Two safety rails stand on top of the engine housing of a toy loader, one along each side. Please design the rail; both are the same.

The housing's top is flat. For each rail it has two round holes, 2.5 mm across and 3.5 mm deep, 30 mm apart. Take the point midway between them, on the surface, as datum.

Children will pick the machine up by a rail. It weighs 335 g and may have 30 g in its bucket, so count on 3.6 N in any direction. The child fits the rail by hand, without tools or glue, and it has to stay in. It gets wet. We need 120,000 a year.

A plain hoop does this job: two legs 30 mm apart and a bar between them, all 2.4 mm round. Lifted in the middle, the bar sees at most 3.6×30/4 = 27 N mm, or 20 MPa on a section modulus of 1.36 mm³, which ABS carries. The bar's centre is only 6.8 mm above the housing, so a sideways pull bends the two legs less, to about 9 MPa.

Each foot flares to 3.7 mm and sits on the surface. Below it is a peg 3 mm long with four crush ribs that stand 0.1 mm over the hole's diameter. They give a firm press fit by hand even when hole and peg vary a little.

The whole rail lies in one plane, so it is moulded flat in a simple two-part mould with no slides. The gate is on a peg, where its mark disappears in the housing.

The model, in CadQuery:

```python
"""Hand rail."""

import cadquery as cq

TIGHT = 0.1
CREST = 0.15  # width of a knurl's rib, as a share of its hole
LEAD = 0.3  # lead-in chamfer
SMALL_LENGTH = 3
RAIL_PEG = 2.5
RAIL_D = 2.4
HAND_RAIL_SPAN = 30
HAND_RAIL_HIGH = 6.8


def turned(profile):
    """A profile (radius, y) revolved about the y axis."""
    return cq.Workplane("XY").polyline(profile).close().revolve(360, (0, 0), (0, 1))


def knurl(hole, length, root=0.3):
    """Four crush ribs for that hole, on a core that slips in it; along -y, with a lead-in at the tip."""
    r = (hole + TIGHT) / 2
    base = cq.Workplane("XZ", origin=(0, root, 0))
    core = base.circle((hole - TIGHT) / 2).extrude(root + length)
    ribs = base.polygon(4, 2 * r + CREST * hole).extrude(root + length)
    envelope = turned([
        (0, root),
        (r, root),
        (r, -(length - LEAD - TIGHT)),
        (r - TIGHT - LEAD, -length),
        (0, -length),
    ])
    return core.union(ribs).intersect(envelope)


def foot(hole, length):
    """A collar with a knurled press peg below it."""
    collar = turned([(0, 0.9), (1.3, 0.9), (hole / 2 + 0.6, 0), (0, 0)])
    return collar.union(knurl(hole, length))


def rail(span, high, hole=RAIL_PEG, length=SMALL_LENGTH, corner=2.4):
    """A hoop in the XY plane, standing on y = 0, with a collar and a peg at each foot."""
    path = (
        cq.Workplane("XY")
        .moveTo(-span / 2, 0)
        .lineTo(-span / 2, high - corner)
        .tangentArcPoint((corner, corner))
        .lineTo(span / 2 - corner, high)
        .tangentArcPoint((corner, -corner))
        .lineTo(span / 2, 0)
    )
    hoop = cq.Workplane("ZX", origin=(-span / 2, 0, 0)).circle(RAIL_D / 2).sweep(path)
    support = foot(hole, length)
    return (
        hoop
        .union(support.translate((-span / 2, 0, 0)))
        .union(support.translate((span / 2, 0, 0)))
    )


result = rail(HAND_RAIL_SPAN, HAND_RAIL_HIGH)
```
